Front door for the control cabinet of a rented welding cart: 200 a year, roughly used, in grinding dust.

Seen from the front, measure from the opening's lower left corner. The opening is 670 × 506 mm, and the door should lie flush in it. A steel land runs round behind the opening, 16 mm back from the front; on the left it reaches 38 mm in. A hollow seal, 12 mm wide, will be stuck inside the door and should be about 14 mm high when shut.

Two hinges sit on the right, at heights of 90 and 416 mm. Their centre line is 1.5 mm inside the opening's edge, and their M4 screws are 15 mm left of that line, in pairs 30 mm apart. The quarter-turn lock has a 22 mm barrel with flats 20 mm apart, a 27 mm nut and a 32 mm cam, which must catch the left land. The door needs its own M5 earth stud.

A flat sheet would bow between hinge and lock and let the seal go slack. I fold a tray from 2 mm DC01, with 14 mm flanges on all four sides. Laser cutting and folding need no tool at this volume.

The door measures 664 × 500 mm, which leaves a 3 mm gap all round. Behind its 2 mm skin there are 14 mm to the land, just what the seal wants. The flanges end 2 mm short of the land, so the seal touches first.

The lock sits at mid-height, 55 mm in from the door's free edge. The cam then overlaps the land by 12 mm, while the nut stays clear of it. The lock's hole is 22.5 mm with two flats 20.3 mm apart, which keep the barrel from turning.

Four 5.4 mm holes take M4 clinch nuts for the hinges, as 2 mm of sheet is thin for threads. A 5 mm hole takes the earth stud.

The model, in CadQuery:

```python
"""Door. The origin is the middle of its outer face; seen from the front, x runs right, y down and z into the cabinet."""

import math
import cadquery as cq

DECK_W = 750
CAB_H = 510
CAB_T = 2
TOP_T = 4
LAMP_D = 30
LAMP_HOLE = 22.5
JAMB = 40
DOOR_GAP = 3
DOOR_LIP = 14
HINGE_Z = (90, 416)
HINGE_PITCH = (30, 30)
LOCK_IN = 55
DOOR_W, DOOR_H = DECK_W - 2 * (JAMB + DOOR_GAP), CAB_H - TOP_T - 2 * DOOR_GAP
LOCK_FLATS = 20
DOOR_EARTH_AT = (250, 60)
CLINCH_HOLE = 5.4


def about(size, centre=0):
    return centre - size / 2, centre + size / 2


def fold(plane, edge, length, leg, t):
    """Folds a flange up from the edge of a sheet, with an inside radius of one thickness.
    leg is the outside height."""
    s = math.sqrt(0.5)
    return (
        cq.Workplane(plane)
        .moveTo(edge, 0)
        .threePointArc((edge + 2 * t * s, 2 * t * (1 - s)), (edge + 2 * t, 2 * t))
        .lineTo(edge + 2 * t, leg)
        .lineTo(edge + t, leg)
        .lineTo(edge + t, 2 * t)
        .threePointArc((edge + t * s, t * (2 - s)), (edge, t))
        .close()
        .extrude(length / 2, both=True)
    )


def pan(length, width, leg, t, gap=0.5):
    """A sheet with a flange on every edge. gap: how far the flanges stop short of each corner."""
    side = fold("XZ", length / 2, width - 2 * gap, leg, t)
    end = fold("YZ", width / 2, length - 2 * gap, leg, t)
    return (
        cq.Workplane("XY")
        .rect(length, width)
        .extrude(t)
        .union(side)
        .union(side.mirror("YZ"))
        .union(end)
        .union(end.mirror("XZ"))
    )


DOOR_HOLES = [
    ((DOOR_W + DOOR_GAP - HINGE_PITCH[0]) / 2, z - (CAB_H - TOP_T) / 2 + dz)
    for z in HINGE_Z
    for dz in about(HINGE_PITCH[1])
]

# two flats keep the lock from turning
lock = (
    cq.Workplane("XY")
    .circle(LAMP_HOLE / 2)
    .extrude(CAB_T)
    .intersect(cq.Workplane("XY").rect(LAMP_D, LOCK_FLATS + 0.3).extrude(CAB_T))
    .translate((LOCK_IN - DOOR_W / 2, 0, 0))
)

door = (
    pan(DOOR_W - 4 * CAB_T, DOOR_H - 4 * CAB_T, DOOR_LIP, CAB_T)
    .cut(lock)
    .cut(cq.Workplane("XY").pushPoints(DOOR_HOLES).circle(CLINCH_HOLE / 2).extrude(CAB_T))
    .cut(cq.Workplane("XY").pushPoints([DOOR_EARTH_AT]).circle(5 / 2).extrude(CAB_T))
)

result = door
```
